Buffer leaves a laboratory dispenser through rows of twelve small nozzles, each above one well of a plate. The nozzle is to be designed; the bar that feeds it is given.

- Bar: stainless steel, 12 mm across with a 3 mm bore. Each nozzle enters from below through a 1.65 mm hole in the 4.5 mm wall and must not stand into the bore.
- The bar's end cheeks reach 10 mm below its axis. The nozzle's tip must hang clear below them.
- The highest thing that passes beneath is a rim 42 mm below the bar's axis.
- Flow: 8.3 µl a stroke, five strokes a second. All twelve nozzles must deliver within 10% of each other. The bar is fed at its middle, and the nozzles are 9 mm apart.
- Between doses a valve above the bar shuts off the supply, and the liquid should stay in the nozzle.
- Salt buffers, water and ethanol, at 15 to 35 °C.
- With 72 in each machine, 10,800 are needed a year.

A short piece of capillary tube suits the brief, but the 0.6 mm bore drawn here is too wide for even delivery. The bore does two jobs.

First, it evens out the flow. At 42 µl/s through 0.6 mm the speed is 0.147 m/s, and water loses 32 x 0.001 x 0.016 x 0.147 / 0.0006² = 210 Pa. The bar loses only about 3 Pa on the way to its end, so all nozzles see nearly the same pressure. Their bores must match too, for flow goes with the fourth power of the bore: 0.01 mm more lets 7% more through, and 0.02 mm more lets 14%. Drops upset the sharing still more. On a wet tip a drop pushes back with up to 4 x 0.072 / 0.0016 = 180 Pa, nearly as much as the tube's 210 Pa, and with less as it grows. So the bore as drawn misses the 10%, however well the twelve match. It must shrink to 0.25 mm, a stock size in 1.6 mm tube. The loss is then 210 x (0.6 / 0.25)⁴ = 7000 Pa, and 180 Pa is only 3% of it. In so fine a bore 0.01 mm makes 17%, so the twelve must be matched by their flow, within 5%; with the drops that makes 8%. Doses from all twelve must still be weighed, since a drop left hanging is missing from its well.

Second, it helps to hold the liquid. Surface tension in a 0.6 mm bore can carry 4 x 0.072 / 0.0006 = 480 Pa of water, against 190 Pa from the 19 mm up to the top of the bar's bore. But once the tip's end face is wet, the drop hangs from the 1.6 mm outside, and 4 x 0.072 / 0.0016 = 180 Pa no longer carries that column. The liquid then stays only because the shut valve lets nothing follow it. Ethanol holds less still, so dripping must be tested with both.

The outside of 1.6 mm leaves 0.025 mm all round in the bar's hole, right for brazing. The tube is 16 mm long: 4.5 mm sit in the wall, flush with the bore, and the tip hangs 7.5 mm below the cheeks.

Stainless 316 resists salt and suits the bar. Pieces are cut from stock capillary and deburred, since a burr would turn the jet aside. They are then sorted by the water that they pass at a fixed pressure, in steps of 5%, and each bar gets twelve of the same step.

The model, in build123d:

```python
"""Nozzle, upright as in use: z = 0 is its tip, 17.5 mm below the bar's axis."""

from build123d import *

NOZZLE_D = 1.6
NOZZLE_WALL = 0.5
NOZZLE_L = 16
CUT = Mode.SUBTRACT


def disc(d, z0, z1, at=((0, 0),), mode=Mode.ADD):
    with Locations(*[(x, y, (z0 + z1) / 2) for x, y in at]):
        Cylinder(d / 2, z1 - z0, mode=mode)


def bore(d, z0, z1, at=((0, 0),)):
    disc(d, z0, z1, at, CUT)


outer = NOZZLE_D
inner = NOZZLE_D - 2 * NOZZLE_WALL
length = NOZZLE_L

with BuildPart() as p:
    disc(outer, 0, length)
    if inner:
        bore(inner, 0, length)

result = p.part
```
